At the head of a small crane, a 4 mm wire rope arrives along the top of the boom and turns down to the hook, through 94 to 124 degrees depending on the boom's angle. The wheel that guides it runs on a sealed ball bearing of 12 x 32 x 10 mm, centred in a slot 24 mm wide and 110 mm long. The boom's top face lies 35 mm above the bearing's axis. A 6 mm keeper screw crosses the slot 47 mm from that axis. Rope tension reaches 1,400 N with a snatch, and the wheel stands in the rain. The yearly number is 150.

The rope must not scrape on the boom, so the groove's bottom lies at 36.5 mm radius, 1.5 mm above the top face. That also bends the rope gently, at about 19 times its own diameter.

An outside diameter of 86 mm leaves 1 mm to the keeper screw, far too little for a slack rope to slip through. The groove has a 2.5 mm radius, a little more than the rope's, and its flanks open at 20 degrees each side. A width of 16 mm leaves 4 mm to each side of the slot.

The wheel is turned from C45, which resists the rope's wear, and zinc plated. The bearing is pressed in with 0.02 mm of interference against a 28 mm shoulder, and a circlip in a 33.7 mm groove holds it. Bore, circlip groove and rope groove are cut in one chucking, so the rope runs true.

The model, in build123d:

```python
"""Sheave."""

import math
from build123d import *

PIN_D = 12
SHEAVE_D, SHEAVE_W, SHEAVE_PITCH_R, SHEAVE_GROOVE_R, SHEAVE_FLARE, SHEAVE_SHOULDER = 86, 16, 39, 2.5, 20, 28
SHEAVE_BEARING, CIRCLIP_GROOVE = (PIN_D, 32, 10), (33.7, 1.3)  # 6201-2RS C3, DIN 472
SEAT_FIT = 0.02


def polar(r, degrees):
    return r * math.cos(math.radians(degrees)), r * math.sin(math.radians(degrees))


def turned_section(points):
    """Half section of a round piece from (radius, z) or (radius, z, chamfer)."""
    corners = []
    for before, here, after in zip(points[-1:] + points[:-1], points, points[1:] + points[:1]):
        spot = Vector(here[:2])
        corners += [spot + (Vector(end[:2]) - spot).normalized() * here[2] for end in (before, after)] if len(here) > 2 else [spot]
    return Plane.XZ * Face(Wire.make_polygon(corners))


GROOVE_FOOT = polar(SHEAVE_GROOVE_R, 90 + SHEAVE_FLARE)
GROOVE_MOUTH = GROOVE_FOOT[1] + (SHEAVE_D / 2 - SHEAVE_PITCH_R - GROOVE_FOOT[0]) * math.tan(math.radians(SHEAVE_FLARE))

half, seat, bearing, clip = SHEAVE_W / 2, (SHEAVE_BEARING[1] - SEAT_FIT) / 2, SHEAVE_BEARING[2] / 2, CIRCLIP_GROOVE[0] / 2
foot = SHEAVE_PITCH_R + GROOVE_FOOT[0]
with BuildPart() as sheave:
    revolve(turned_section([(SHEAVE_SHOULDER / 2, -half), (SHEAVE_D / 2, -half, 1), (SHEAVE_D / 2, half, 1), (seat, half, 0.5), (seat, bearing + CIRCLIP_GROOVE[1]), (clip, bearing + CIRCLIP_GROOVE[1]),
                            (clip, bearing), (seat, bearing), (seat, -bearing), (SHEAVE_SHOULDER / 2, -bearing)]), Axis.Z)
    with BuildSketch(Plane.XZ):
        with BuildLine():
            Polyline((foot, GROOVE_FOOT[1]), (SHEAVE_D / 2, GROOVE_MOUTH), (SHEAVE_D / 2, -GROOVE_MOUTH), (foot, -GROOVE_FOOT[1]))
            ThreePointArc((foot, -GROOVE_FOOT[1]), (SHEAVE_PITCH_R - SHEAVE_GROOVE_R, 0), (foot, GROOVE_FOOT[1]))
        make_face()
    revolve(axis=Axis.Z, mode=Mode.SUBTRACT)

result = sheave.part
```
